Please draw the fixed axle of a hub-motor wheel, held at one end only. Distances run from the wheel's centre toward the leg.

- Outboard bearing: bore 15, −31 to −22, floating; a spring washer, 15.3 inside, fills −22 to −21.
- Stator carrier: bore 20, −20 to 0, pressed on, with a 4 × 4 × 16 key. Peak torque 10 N m.
- Inboard bearing: bore 17, 20 to 30, located against a shoulder; a loose sleeve follows up to 62.
- Leg: 16.8 clamped bore, 62 to 77. An M6 screw crosses at 69.5, its centre 10 mm from the axis; it must lock the axle.
- A 5.5 mm cable runs from the stator, between 0 and 20, out through the leg's end. A round socket, 9.46 across, enters that end by 10.

At the tyre, 70 mm below, come 500 N upward and 400 N sideways. We make 400 a year.

Bending at the leg's face decides the material: 500 N × 62 mm + 400 N × 70 mm = 59 N m. The cable and socket need a 9.5 mm bore, and the bearing must slide over the end, so only a 16.76 × 9.5 tube is left there. That gives about 140 MPa, which 42CrMo4, bought quenched and tempered, bears with a wide margin.

I turn it, drill the bore from the leg's end, mill the slots and grind the three seats. The bearing journals are 14.99 and 16.99, so both bearings slide on. The carrier's seat is 20.04, for a press fit.

Between them a 22 mm collar stops the carrier at 0 and the inboard bearing at 20. The cable enters through a 7 × 17 slot in that collar, the thickest place.

The notch lies 6.9 from the axis, 0.1 clear of the M6 screw. Once the screw is in, the axle can neither turn nor slide.

The model, in build123d:

```python
"""Axle."""

import math
from build123d import *

B6002 = (15, 32, 9, 20.4)
B6003 = (17, 35, 10, 22.8)
SHAFT_FIT = -0.01
FLAT_W = 6.35
LEG_IN = 62
LEG_OUT = 77
CLAMP_X = (LEG_IN + LEG_OUT) / 2
OUTER_SEAT = -22
INNER_SEAT = 20
RELIEF_DEPTH = 0.5
WAVE = (18.6, 15.3, 0.25, 1)
AXLE_SEAT, AXLE_COLLAR, AXLE_END, AXLE_FLAT, AXLE_BORE, AXLE_BORE_Z = 20, 22, 16.8, 6.9, 9.5, 8
AXLE_SLOT, AXLE_SLOT_Z, KEY, KEY_Z, KEY_DEPTH = (17, 7), 9.5, (16, 4), -11, 2.5  # DIN 6885 key


def profile(steps):
    """The (radius, z) corners of a turned section given as (diameter, z) or (diameter, z, chamfer)."""
    corners, out = [Vector(s[0] / 2, s[1]) for s in steps], []
    for k, (step, p) in enumerate(zip(steps, corners)):
        ends = [p + (corners[j % len(steps)] - p).normalized() * step[2] for j in (k - 1, k + 1)] if len(step) > 2 else [p]
        out += [(q.X, q.Y) for q in ends]
    return out


def section(steps):
    with BuildSketch(Plane.XZ) as half:
        Polygon(*profile(steps), align=None)
    return half.sketch


SEAT_FLOOR, AXLE_STEP, AXLE_SHANK = OUTER_SEAT - B6002[2], OUTER_SEAT + WAVE[3], AXLE_END - 0.04
AXLE_Z0 = SEAT_FLOOR + RELIEF_DEPTH
OUTER_JOURNAL, INNER_JOURNAL, CARRIER_SEAT, JOURNAL_END = B6002[0] + SHAFT_FIT, B6003[0] + SHAFT_FIT, AXLE_SEAT + 0.04, INNER_SEAT + B6003[2]
AXLE = [(0, AXLE_Z0), (OUTER_JOURNAL, AXLE_Z0, 0.5), (OUTER_JOURNAL, AXLE_STEP), (CARRIER_SEAT, AXLE_STEP, 0.5), (CARRIER_SEAT, 0), (AXLE_COLLAR, 0), (AXLE_COLLAR, INNER_SEAT),
        (INNER_JOURNAL, INNER_SEAT), (INNER_JOURNAL, JOURNAL_END), (AXLE_SHANK, JOURNAL_END + 0.5), (AXLE_SHANK, LEG_OUT, 0.5), (AXLE_BORE, LEG_OUT, 0.8), (AXLE_BORE, AXLE_BORE_Z),
        (0, AXLE_BORE_Z - AXLE_BORE / 2 * math.tan(math.radians(20)))]
SLOT_FLOOR, KEY_FLOOR = -2, AXLE_SEAT / 2 - KEY_DEPTH


def slot_plan(z, size):
    with BuildSketch() as plan:
        with Locations((0, z)):
            SlotOverall(*size, rotation=90)
    return plan.sketch


with BuildPart() as axle:
    revolve(section(AXLE), Axis.Z)
    with Locations((-AXLE_FLAT - AXLE_END / 2, 0, CLAMP_X)):  # the clamp screw lies in this notch, so the axle can neither turn nor slide out
        Box(AXLE_END, AXLE_END, FLAT_W, mode=Mode.SUBTRACT)
    extrude(Plane.XZ.offset(-SLOT_FLOOR) * slot_plan(AXLE_SLOT_Z, AXLE_SLOT), amount=-AXLE_COLLAR, mode=Mode.SUBTRACT)  # the cable's way in
    extrude(Plane.XZ.offset(-KEY_FLOOR) * slot_plan(KEY_Z, KEY), amount=-AXLE_COLLAR, mode=Mode.SUBTRACT)

result = axle.part
```
